One station of a stacked oil divider, with a metering section on top. Datum: centre plane (x), mid-thickness (y), mounting face (z), which it must clear.

- Joints at y=±11.7 and z=28.6, against flat neighbours. Nine 3×1 mm O-rings each, held here at y=−11.7 and on top.
- Through, 2.4 mm, x/z: 0/23.5, also feeding top x/y 0/−4.9; ±2.9/17.2; ±11.7/6.7.
- From +y: ±11.7/17.2 to top ±23/3.6; ±17.5/11.2 to that side's outlet and top ±7.3/3.6.
- To −y: top ±11.7/−4.9 to ±11.7/17.2; top ±17.5/−4.9 to ±17.5/11.2.
- Rods, 6.35 mm: ±32/20.7, 0/8.2.
- Section screws: 1/4-20, 11.1 mm deep, top ±24.6/−4.9.
- Each outlet: 1/8 NPT fitting, then a 4 mm check ball lifting 1 mm to the 3.5 mm mouth of a retainer (M6×0.5, 4 mm long, 8 mm flange).
- 241 bar; coolant splash; 15,000 a year.

Lines arriving and leaving share the same x and z, so I drill them from opposite faces and stop short: 4.6 mm of solid steel keeps them apart. Nearly everything else is square drilling from a face, which suits milled 11SMnPb30 bar. Only the two feeds to the outer top ports are slanted.

I put the outlets at z = 11.2 mm, the height of the lines that supply them. One straight drilling then joins the ball seat, the incoming line and the indicator riser. The price is 1.15 mm of wall between outlet thread and rod hole, about 105 MPa at 241 bar by p·r/t, which needs a proof test.

The ball sits on a 90° cone over a 2.6 mm hole. The cone's mouth is 7.1 mm below the retainer's shoulder, which gives the 1 mm lift. O-ring recesses are 5 mm wide and 0.8 mm deep. The underside stays 3.2 mm above the mounting face.

The model, in build123d:

```python
"""Base."""

from collections import namedtuple
from math import radians, tan
from build123d import *

Thread = namedtuple("Thread", "d pitch core")
SCREW_THREAD = Thread(6.35, 1.27, 5.1)  # 1/4-20 UNC
PORT_THREAD = Thread(9.95, 0.941, 8.8)  # 1/8-27 NPSF: straight, 9.92 to 10.1 over the roots, so that an NPTF taper wedges into it
CHECK_THREAD = Thread(6, 0.5, 5.5)  # M6 x 0.5
TAP_ROOM = 1.55  # pitches past a screw's tip, and again under the tap
RELIEF_PLAY = 0.3  # a thread relief is so much over the major diameter
WIDTH = 76.2
PITCH = 23.4
DECK = 28.6
BASE_LIFT, EDGE = 3.2, 0.4  # the bases stand clear of the mounting face
SIDES = (1, -1)
ROD_X, ROD_HIGH, ROD_LOW = 32, 20.7, 8.2
RODS = [(ROD_X, ROD_HIGH), (0, ROD_LOW), (-ROD_X, ROD_HIGH)]
ROD_HOLE = 6.75
OUTLET_Z = 11.2
SCREW_X, SCREW_Y, BORE_Y = 24.6, -4.9, 3.6
SCREW_GRIP = 11.1
GALLERY = 2.4
PASSAGE = 2.0
DRILL_POINT = 140
SENSE_X, CONTROL_X, DELIVERY_X, FEED_X = 7.3, 11.7, 17.5, 23  # sense lines lead to the indicator ports, feeds to the end chambers
SUPPLY_Z, CONTROL_Z, RETURN_X, RETURN_Z = 23.5, 17.2, 2.9, 6.7
SUPPLY = (0, SUPPLY_Z)  # x and z on the stack faces
CONTROL = {s: (s * CONTROL_X, CONTROL_Z) for s in SIDES}
DELIVERY = {s: (s * DELIVERY_X, OUTLET_Z) for s in SIDES}
CONTROL_BACK = {s: (s * RETURN_X, CONTROL_Z) for s in SIDES}
DELIVERY_BACK = {s: (s * CONTROL_X, RETURN_Z) for s in SIDES}
GALLERIES = [SUPPLY, *CONTROL_BACK.values(), *DELIVERY_BACK.values()]
RELAYS = [*CONTROL.values(), *DELIVERY.values()]  # from one station to the next
RISERS = [(x, SCREW_Y, z) for x, z in [SUPPLY, *RELAYS]] + [(s * SENSE_X, BORE_Y, OUTLET_Z) for s in SIDES]  # their feet in a base
SECTION_JOINT = [(x, y) for x, y, _ in RISERS] + [(s * FEED_X, BORE_Y) for s in SIDES]  # a row of five and a row of four
OVERRUN = 1.5
RECESS = 5
GLAND = 0.8
SEAT_D = 2.6
SEAT_CONE = 3.4
SEAT_X = 20.5
OUTLET_FLOOR = 27.6
CHECK_RELIEF = 0.8
X, Y, Z = Vector(1, 0, 0), Vector(0, 1, 0), Vector(0, 0, 1)
Drilling = namedtuple("Drilling", "name at way d depth tool pitch", defaults=("drill", 0))
POINTS = {"drill": DRILL_POINT, "jig": DRILL_POINT, "cone": 90}


def tapped(name, at, way, thread, drilled, tool="drill", through=False, relief=0):
    """relief: a plain mouth of that depth clears the run-out under a head."""
    depth = drilled if through else round(drilled - relief - TAP_ROOM * thread.pitch, 2)
    holes = [Drilling(name, at, way, thread.core, drilled, tool), Drilling(name, way * relief + at, way, thread.d, depth, "tap", thread.pitch)]
    if relief:
        holes += [Drilling("thread relief", at, way, round(thread.d + RELIEF_PLAY, 1), relief, "flat")]
    return holes


def passage(name, start, end, past=0):
    """A slanted one is drilled through a jig's bush."""
    run = Vector(end) - Vector(start)
    square = max(map(abs, run.normalized())) > 0.999
    return Drilling(name, start, run.normalized(), PASSAGE, run.length + past, "drill" if square else "jig")


def stack_recesses(face):
    return [Drilling("O-ring recess", (x, face, z), Y, RECESS, GLAND, "flat") for x, z in GALLERIES + RELAYS]


def base_holes():
    face = PITCH / 2
    holes = stack_recesses(-face)
    holes += [Drilling("tie rod hole", (x, -face, z), Y, ROD_HOLE, PITCH) for x, z in RODS]
    holes += [Drilling("gallery", (x, -face, z), Y, GALLERY, PITCH) for x, z in GALLERIES]
    for x, z in RELAYS:
        holes += [Drilling("line out", (x, -face, z), Y, GALLERY, face + SCREW_Y + OVERRUN),
                  Drilling("line in", (x, face, z), -Y, GALLERY, face - BORE_Y + OVERRUN)]
    holes += [Drilling("O-ring recess", (x, y, DECK), -Z, RECESS, GLAND, "flat") for x, y in SECTION_JOINT]
    holes += [Drilling("riser", (x, y, DECK), -Z, PASSAGE, DECK - z) for x, y, z in RISERS]
    for s in SIDES:
        mouth, floor, seat = [(s * x, BORE_Y, OUTLET_Z) for x in (WIDTH / 2, OUTLET_FLOOR, SEAT_X)]
        holes += [passage("chamber feed", (s * FEED_X, BORE_Y, DECK - GLAND), (s * CONTROL_X, BORE_Y, CONTROL_Z))]
        holes += tapped("screw thread", (s * SCREW_X, SCREW_Y, DECK), -Z, SCREW_THREAD, SCREW_GRIP + 2 * TAP_ROOM * SCREW_THREAD.pitch)
        holes += tapped("outlet", mouth, X * -s, PORT_THREAD, WIDTH / 2 - OUTLET_FLOOR, "flat")
        holes += tapped("check chamber", floor, X * -s, CHECK_THREAD, OUTLET_FLOOR - SEAT_X, "flat", relief=CHECK_RELIEF)
        holes += [Drilling("outlet line", seat, X * -s, SEAT_D, SEAT_X - SENSE_X + PASSAGE / 4),
                  Drilling("ball seat", seat, X * -s, SEAT_CONE, 0, "cone")]
    return holes


long = WIDTH
thick = PITCH
bottom = BASE_LIFT
top = DECK
holes = base_holes()

with BuildPart() as block:
    with BuildSketch(Plane.XY.offset(bottom)):
        Rectangle(long, thick)
    extrude(amount=top - bottom)
    chamfer(block.edges(), EDGE)
    for hole in holes:
        r = hole.d / 2
        lead = OVERRUN if hole.tool in ("jig", "cone") else 0
        point = r / tan(radians(POINTS[hole.tool] / 2)) if hole.tool in POINTS else 0
        across = Plane(hole.at, z_dir=hole.way).x_dir
        with BuildSketch(Plane(hole.at, across, across.cross(hole.way))):
            Polygon((0, -lead), (r, -lead), (r, hole.depth), (0, hole.depth + point), align=None)
        revolve(axis=Axis(hole.at, hole.way), mode=Mode.SUBTRACT)

result = block.part
```
